A router's tool magazine hangs from a shelf that sticks out sideways from the carriage. The shelf is a steel plate 19 mm thick, about 390 mm wide and 490 mm long, with a 72 mm slot at its root, open toward the carriage, that leaves a strip 211 mm wide on the flange's side. It is welded to an upright flange 83 mm wide and 250 mm high, whose lower edge is level with the shelf's underside. About 35 kg hangs roughly 190 mm out from the flange and 200 mm to one side, and the carriage starts and stops hard. The tools must meet the spindle each time, so the shelf may not nod.

Stiffen it from above, in the corner between shelf and flange. A terminal box also needs a place there: two M5 screws, one above the other and 80 mm apart, 351 mm out from the flange, the lower one 91 mm above the shelf. Spare the weight. One per machine, 250 a year.

A web on edge stiffens a flat shelf far better than a thicker shelf would. Beside the slot, only the strip on the flange's side carries the load to the flange; alone it has 211 x 19³ / 12 = 1.2 x 10⁵ mm⁴. An S235 plate 12.7 mm thick and 226 mm high has 1.2 x 10⁷ mm⁴, about a hundred times as much.

It is 411 mm long, so it reaches past the hanging load and past the terminal box's screws. Its top ends 5 mm below the flange's top edge, which leaves room for a weld. Both straight edges are welded, one to the shelf and one to the flange.

A window of 190 x 110 mm near mid-height takes out 2 kg, where the plate adds least in bending: about 1.1 x 10⁷ mm⁴ remain. Its corners have 30 mm radii, so no crack starts there. The load's side offset also twists the shelf; an upright plate does little against that, so it remains to be tested.

The two 5.5 mm holes for the box are drilled; the rest is laser-cut.

The part in CadQuery (millimetres):

```python
"""Shelf upright, drawn about the carriage's origin, z up.

The flange's face is at x = -209.05 and spans y = 62.4 to 145; the shelf runs out from it toward -x, with its top at z = 1309.05.
"""

import cadquery as cq

T13 = 12.7
T19 = 19.05
M5_CLEARANCE = 5.5
PLATE_HALF = 190
SHELF_Z = 1290
SHELF_XS = (-700, -PLATE_HALF - T19)

JUNCTION_SCREWS = [(-560, 1400), (-560, 1480)]

SHELF_ZS = (SHELF_Z, SHELF_Z + T19)

x = SHELF_XS[1]
near_face = cq.Workplane("XZ", origin=(0, 110, 0))

upright = (
    near_face
    .polyline([(x, SHELF_ZS[1]), (x, 1535), (-620, 1535), (-620, SHELF_ZS[1])])
    .close()
    .extrude(-T13)
    .edges("|Y").edges("<X").edges(">Z")
    .fillet(10)
)

window = (
    cq.Workplane("XZ", origin=(0, 110, 0))
    .center((-480 - 290) / 2, (1370 + 1480) / 2)
    .rect(480 - 290, 1480 - 1370)
    .extrude(-T13)
    .edges("|Y")
    .fillet(30)
)

# Clearance holes
holes = (
    cq.Workplane("XZ", origin=(0, 110, 0))
    .pushPoints(JUNCTION_SCREWS)
    .circle(M5_CLEARANCE / 2)
    .extrude(-20)
)

result = upright.cut(window).cut(holes)
```
